An aircraft's control electronics must slide out of its pod in one piece. The carrier runs in slots 60.6 mm wide and 3.3 mm high in three frames, 3 mm thick, whose rear faces lie at 0, 97 and 187 mm; it rests on two 6 mm tubes, 22 mm either side of the centre. Between the tubes the slots are 3 mm deeper, for screw heads, and above the carrier the frames are open over the middle 54 mm, for what stands on it. An M4 thumb screw enters a fixed nut at 279 mm. An autopilot with M3 holes 30.5 mm square is centred at 130 mm, under an access port, and a circuit board with holes 30.5 x 55 mm at 231 mm; both stand on M3 spacers screwed from below. Two receivers, 28 x 28 and 20 x 32 mm, are taped down behind the autopilot. Together they weigh about 0.1 kg, at up to 4 g. Two carriers a year, used dry.

With only 4 N to carry and tubes along its whole length, the tray needs little strength. It needs a good fit in the slots. Plywood 3 mm thick and 60 mm wide leaves 0.3 mm of play at each side and above, enough to slide by hand. Laser cutting puts every hole in place.

The tray is 295 mm long. It starts 6 mm behind the rear frame, so that all three guide it, and ends 10 mm past the thumb screw, whose hole is 4.5 mm. The corners are cut off by 4 mm to find the slots.

The spacer holes are 3.4 mm. Their screw heads, 5.6 mm wide, pass the supporting tubes with about 1 mm to spare. Three windows of 20 x 44 mm save weight along the middle and leave solid wood behind them for the taped receivers.

The model, in CadQuery:

```python
"""Electronics tray. y runs forward; the rear face of the rear frame, the brief's zero, lies at y = 349."""

import cadquery as cq

PLY = 3
SLOT_Y = 479
TRAY_W = 60
TRAY_YS = (343, 638)
TRAY_LOCK_Y = 628
PILOT_HOLES = 30.5
BOARD_Y = 580
BOARD_HOLES = (PILOT_HOLES, 55)


def standoff_spots():
    return [(i * dx / 2, y + j * dy / 2) for y, (dx, dy) in ((SLOT_Y, (PILOT_HOLES, PILOT_HOLES)), (BOARD_Y, BOARD_HOLES)) for i in (-1, 1) for j in (-1, 1)]


windows = (
    cq.Workplane("XY")
    .pushPoints([(0, SLOT_Y), (0, (SLOT_Y + BOARD_Y) / 2), (0, BOARD_Y)])
    .box(20, 44, PLY)
    .edges("|Z")
    .fillet(4)
)

tray = (
    cq.Workplane("XY")
    .box(TRAY_W, TRAY_YS[1] - TRAY_YS[0], PLY)
    .edges("|Z")
    .chamfer(4)
    .translate((0, sum(TRAY_YS) / 2, 0))
    .faces(">Z")
    .workplane(origin=(0, 0, 0))
    .pushPoints(standoff_spots())
    .hole(2 * 1.7)
    .pushPoints([(0, TRAY_LOCK_Y)])
    .hole(2 * 2.25)
)

result = tray.cut(windows)
```
